Slow, heavily loaded wheel for a model servo, one of 50,000 a year. It takes about 90 N at its teeth at stall, with shocks on top, and turns at some 300 rpm in grease. Datum: the top of the output wheel that it overhangs, heights up. The driving pinion is bronze, 10 teeth, module 0.4, 20°, shift +0.45, 9.3 mm away, with teeth from −0.1 to 2.9; the reduction is 3.6. A coaxial bronze pinion takes the torque, 0.64 N m. Its end is 5.04 mm across, cut by 10 tooth gaps, and lies from 0.5 to 2.7. The bush above starts at 2.75. The output shaft, 6.5 mm across, stands 10.9 mm away.

The reduction gives 36 teeth, and the centres a shift of −0.19. With its teeth cut 0.1 module short, the wheel is then 14.97 mm across and passes the output shaft with 0.17 mm to spare, so it can't grow; strength has to come from thickness and material.

The space between the output wheel and the bush allows 2.2 mm, with 0.5 mm below. On that face I estimate just under 400 MPa at the roots at stall. Brass would yield; aluminium 7075-T6, at about 500, holds, though hard knocks will mark its flanks in time.

The torque passes through a press fit: a 5.0 mm H7 bore on the pinion's 5.04 mm end, over the full 2.2 mm. The interference is generous because this joint carries 0.64 N m on a small radius. The rest is a plain disc, turned from bar, reamed and hobbed, with one edge bevelled and the bore countersunk so that the pinion starts straight.

CAD program (FreeCAD, mm):

```python
"""Third wheel, drawn upside down: z = 0 is its upper face, at 2.7 over the datum, and the countersunk face lies at 0.5."""

import FreeCAD as App
import Part
from FreeCAD import Vector
from math import acos, cos, degrees, radians, sin, tan


class Mesh:
    def __init__(self, module, pinion, wheel, centres, shift, topping, backlash):
        self.module = module
        self.pinion = pinion
        self.wheel = wheel
        self.centres = centres
        self.shift = shift
        self.topping = topping
        self.backlash = backlash


class Gear:
    def __init__(self, module, teeth, shift, topping, backlash):
        self.module = module
        self.teeth = teeth
        self.shift = shift
        self.topping = topping
        self.backlash = backlash


PRESSURE_ANGLE = 20
MESH_2 = Mesh(0.3, 11, 51, 9.3, 0.4, 0, 0.02)
MESH_3 = Mesh(0.4, 10, 36, MESH_2.centres, 0.45, 0.1, 0.02)


def involute(angle):
    return tan(angle) - angle


def wheel_of(mesh):
    """Its shift is what the centre distance leaves."""
    teeth, pressure = mesh.pinion + mesh.wheel, radians(PRESSURE_ANGLE)
    working = acos(mesh.module * teeth / 2 * cos(pressure) / mesh.centres)
    both = teeth * (involute(working) - involute(pressure)) / (2 * tan(pressure))
    return Gear(mesh.module, mesh.wheel, round(both - mesh.shift, 3), mesh.topping, mesh.backlash)


def tip_d(gear):
    return gear.module * (gear.teeth + 2 * (gear.shift + 1 - gear.topping))


def root_d(gear):
    return gear.module * (gear.teeth + 2 * (gear.shift - 1.25))


WHEEL_3_T = 2.2
EDGE = 0.1
WHEEL_3_BORE = 5.0
AXIS = Vector(0, 0, 1)


def polar(radius, angle):
    return Vector(radius * cos(radians(angle)), radius * sin(radians(angle)), 0)


def half_tooth(gear, radius):
    """Half the angle that an involute tooth takes up at this radius."""
    pressure = radians(PRESSURE_ANGLE)
    roll = acos(min(1, gear.module * gear.teeth / 2 * cos(pressure) / radius))
    at_pitch = (2 * gear.shift * tan(pressure) - gear.backlash / gear.module) / gear.teeth
    return 90 / gear.teeth + degrees(at_pitch + involute(pressure) - involute(roll))


def tooth_gaps(gear):
    """All that the hob takes from round a gear; the first tooth points along +x."""
    module, teeth = gear.module, gear.teeth
    root, tip = root_d(gear) / 2, tip_d(gear) / 2 + module / 20
    start = max(root, module * teeth / 2 * cos(radians(PRESSURE_ANGLE)))
    radii = [start + (tip - start) * (k / 4) ** 1.5 for k in range(5)]
    foot, land = half_tooth(gear, root), half_tooth(gear, tip)

    def flank(side):
        edges = []
        if start > root:
            edges.append(Part.makeLine(polar(root, side * foot), polar(start, side * foot)))
        curve = Part.BSplineCurve()
        curve.interpolate([polar(r, side * half_tooth(gear, r)) for r in radii])
        edges.append(curve.toShape())
        return edges

    tooth = flank(-1) + [Part.makeLine(polar(tip, -land), polar(tip, land))] + flank(1)[::-1]
    tooth.append(Part.Arc(polar(root, foot), polar(root, 180 / teeth), polar(root, 360 / teeth - foot)).toShape())
    outline = Part.Wire([edge.rotated(Vector(), AXIS, 360 * k / teeth) for k in range(teeth) for edge in tooth])
    rim = Part.Wire([Part.makeCircle(tip + module)])
    return Part.makeFace([rim, outline], "Part::FaceMakerBullseye")


gear = wheel_of(MESH_3)
thickness = WHEEL_3_T
bore = WHEEL_3_BORE

# Half section of the blank, turned so that its seam falls in a tooth gap
inner, outer = bore / 2, tip_d(gear) / 2
section = Part.Face(Part.makePolygon([
    Vector(inner, 0, 0),
    Vector(outer, 0, 0),
    Vector(outer, 0, thickness - EDGE),
    Vector(outer - EDGE, 0, thickness),
    Vector(inner + EDGE, 0, thickness),
    Vector(inner, 0, thickness - EDGE),
    Vector(inner, 0, 0),
]))
section.rotate(Vector(), AXIS, 180 / gear.teeth)
wheel = section.revolve(Vector(), AXIS, 360)
wheel = wheel.cut(tooth_gaps(gear).extrude(Vector(0, 0, thickness)))

result = wheel
Part.show(result)
```
